Ahead of a spraying drone's frame plate, one piece has to carry the flight computer, the obstacle radar and the front fixing of the canopy; the yearly need is 4,000. From the ground under the aircraft's centre, x forward and z up, the plate's top is at z 225 with M4 screws at x 291, y 0 and ±42; the computer (about 0.2 kg) sits on M3 rubber mounts at x 330 and 385, y ±61, and its case is screwed from below at x 318 and 397, y ±44; the radar (0.19 kg) hangs with its top at z 200 from M3 screws at x 404, y ±60; and the canopy's shelves, topped at z 222, take 4.2 mm screws from below at x 339, y ±124. Air ducts limit the width to y ±130, and landings reach 3 g.

Everything here overhangs the plate: the radar's screws are 113 mm ahead of the frame screws. The loads are small, about 0.19 × 3 × 9.81 = 6 N from the radar, so stiffness for little weight counts most. A shallow dish does it: a 2.5 mm floor, a rim 12 mm high and four crossing ribs 2 mm wide, injection moulded in PA6-GF30.

The different heights are moulded in, which saves loose spacers. Two hollow wells reach down from the floor to the radar's top at z 200, with 2 mm walls so that they don't sink. Two bosses come down to the canopy's shelves and hold 3.4 mm pilot holes for thread-forming screws.

Four 8 mm holes let a screwdriver reach the computer's case screws from below. The radar, which spans x 390 to 425, hides the front two, 25 mm under the floor; so the case is screwed shut before the radar is hung, and the radar comes off first when the case is opened. All of it draws straight up or down, so the mould needs no slides.

The part in CadQuery (millimetres):

```python
"""Nose tray."""

import math
import cadquery as cq

ARM_Z = 252
FRAME_GAP = 54
FLOOR_Z = ARM_Z - FRAME_GAP / 2
CLEAR = {2.9: 3.4, 3: 3.4, 4: 4.5, 4.2: 4.5, 5: 5.5, 6: 6.6}  # ISO 273 clearance holes
PILOT = {2.9: 2.3, 4.2: 3.4}  # for thread-forming screws
DRAFT = 1
FINE_DRAFT = 0.6
INSIDE_R = 1  # rounds the inside corners of thin mouldings
SHELF_Z, CANOPY_SCREWS = 221, [(339, 124), (339, -124)]
RADAR_FRONT = [(-96, 183, 8), (-86, 165, 8), (86, 165, 8), (96, 183, 8), (86, 200, 8), (-86, 200, 8)]
ACCESS_D = 8
TRAY_EDGE = [(418, 68, 8), (385, 100, 8), (356, 129, 6), (324, 129, 6), (306, 58, 8), (282, 55, 4)]
TRAY_T, TRAY_RIM = 2.5, 12
TRAY_SCREWS = [(291, 42), (291, 0), (291, -42)]
RADAR_SCREWS = [(404, 60), (404, -60)]
DAMPERS = [(330, 61), (385, 61), (385, -61), (330, -61)]
CASE_SCREWS = [(318, 44), (397, 44), (397, -44), (318, -44)]


def tan(degrees):
    return math.tan(math.radians(degrees))


def both(half):
    """Corners of the left side, followed by those of the right."""
    return [*half, *((x, -y, r) for x, y, r in reversed(half))]


def outline(corners, z, inset=0):
    """A closed wire at height z through corners (x, y, radius), listed counterclockwise. inset moves all sides inward."""
    count, points = len(corners), [cq.Vector(x, y, z) for x, y, _ in corners]
    ways = [(points[(k + 1) % count] - points[k]).normalized() for k in range(count)]
    bends = []
    for k, corner in enumerate(corners):
        a, b = ways[k - 1], ways[k]
        turn = math.atan2(a.cross(b).z, a.dot(b))
        at = points[k] + (b - a) * (inset / math.sin(turn))
        r = corner[2] - math.copysign(1, turn) * inset
        run = r * abs(math.tan(turn / 2))
        bends.append([at - a * run, at + (b - a).normalized() * (r / math.cos(turn / 2) - r), at + b * run])
    edges = []
    for k, bend in enumerate(bends):
        edges.append(cq.Edge.makeThreePointArc(*bend))
        edges.append(cq.Edge.makeLine(bend[-1], bends[(k + 1) % count][0]))
    return cq.Wire.assembleEdges(edges)


def pad(corners, start, end, draft, inset=0):
    """A solid on an outline from start to end; it narrows toward the end."""
    lean = tan(draft) * (end - start)
    wires = [outline(corners, start, inset), outline(corners, end, inset + lean)]
    return cq.Workplane(obj=cq.Solid.makeLoft(wires, True))


def rib(x, y, length, width, start, end):
    """A drafted block centred on (x, y)."""
    lean = 2 * tan(DRAFT) * (end - start)
    return (
        cq.Workplane("XY", origin=(x, y, start))
        .rect(length, width)
        .workplane(offset=end - start)
        .rect(length - lean, width - lean)
        .loft(ruled=True)
    )


def cones(places, d, start, end, draft):
    """Cones of diameter d at start; they narrow toward the end."""
    long = abs(end - start)
    cone = cq.Solid.makeCone(
        d / 2, d / 2 - tan(draft) * long, long, cq.Vector(0, 0, start), cq.Vector(0, 0, math.copysign(1, end - start))
    )
    return cq.Workplane("XY").pushPoints(places).eachpoint(lambda loc: cone.moved(loc))


def holes(places, d, start, end):
    return cq.Workplane("XY", origin=(0, 0, start)).pushPoints(places).circle(d / 2).extrude(end - start)


def tray_wells(depth=0):
    return cones(RADAR_SCREWS, 11 - 2 * depth, RADAR_FRONT[-1][1] + depth, FLOOR_Z + (TRAY_T if depth else 1), -DRAFT)


floor = FLOOR_Z + TRAY_T

# the room inside the tray, with its ribs left out
room = pad(both(TRAY_EDGE), floor, floor + TRAY_RIM, -DRAFT, inset=2.2)
for x, y, length, width in ((350, 21, 150, 2), (350, -21, 150, 2), (357, 0, 2, 260), (308, 0, 2, 140)):
    room = room.cut(rib(x, y, length, width, FLOOR_Z, floor + 8.5))

# rounds the floor's edges and the upright corners at the ribs; the rim and the ribs' tops stay square
room = room.edges().filter(lambda e: e.Center().z < floor + 5).fillet(INSIDE_R)

result = (
    pad(both(TRAY_EDGE), FLOOR_Z, FLOOR_Z + TRAY_RIM, DRAFT)
    .cut(room)
    .union(tray_wells())
    .cut(tray_wells(2))
    .union(cones(CANOPY_SCREWS, 8.6, FLOOR_Z, SHELF_Z + 1.05, DRAFT))
    .union(cones(CANOPY_SCREWS, 8.6, FLOOR_Z, FLOOR_Z + TRAY_RIM, DRAFT))
    .cut(cones(CANOPY_SCREWS, PILOT[4.2], SHELF_Z, FLOOR_Z + TRAY_RIM, FINE_DRAFT))
    .cut(holes(TRAY_SCREWS, CLEAR[4], FLOOR_Z, floor))
    .cut(holes(DAMPERS + RADAR_SCREWS, CLEAR[3], 190, floor))
    .cut(holes(CASE_SCREWS, ACCESS_D, FLOOR_Z, floor))
)
```
